Two boards of a folding soil bin turn on this pin, which runs upright through six meshed knuckles and must stay in them for good. With heights taken from the boards' lower edge, the knuckles fill 5 to 185 mm, have a 4.4 mm bore and measure 7.4 mm across outside; other collars lie below 0 and above 195 mm, so nothing may reach past those heights. The hinge swings 90° either way from square and passes on 400 N and 300 N at right angles, shared over the five joints between knuckles, in damp soil all year; 320,000 pins are needed a year.

The load is light: 500 N in all, or 100 N at each joint, gives about 8 MPa in a 4 mm pin. Play and retention matter more.

I use C10C wire, soft enough to head cold, with 20 µm of zinc against the damp. A 4 mm pin in the 4.4 mm bore keeps 0.36 mm of play after plating, which also allows for scatter in the curled knuckles.

One head is formed before assembly. The tail is spun over to a second head once the pin is in place, so no clip is needed. Both are 6 mm across, which overlaps the bore by 0.8 mm all round yet stays inside the knuckles' outline. They stand 181 mm apart over 180 mm of knuckles, so spinning the tail does not clamp the hinge. At 1.3 mm high, they stay clear of the collars above and below.

The model, in CadQuery:

```python
"""Hinge pin. As set: the head is above z = 0, the spun tail below z = -PIN_L."""

import cadquery as cq

PIN_D = 4
PIN_FLOAT = 1
PIN_HEAD_D, PIN_HEAD_H, PIN_ROOT = 6, 1.3, 0.2
LEAF_BOTTOM = 5
KNUCKLES = 6
KNUCKLE_PITCH = 30
LEAF_TOP = LEAF_BOTTOM + KNUCKLES * KNUCKLE_PITCH
PIN_L = LEAF_TOP - LEAF_BOTTOM + PIN_FLOAT  # between its heads

shank = cq.Workplane("XY").circle(PIN_D / 2).extrude(-PIN_L)
head = cq.Workplane("XY").circle(PIN_HEAD_D / 2).extrude(PIN_HEAD_H)
tail = head.translate((0, 0, -PIN_L - PIN_HEAD_H))

pin = (
    shank.union(head)
    .union(tail)
    .edges("%CIRCLE")
    .edges(cq.selectors.RadiusNthSelector(0))
    .fillet(PIN_ROOT)
)

result = pin
```
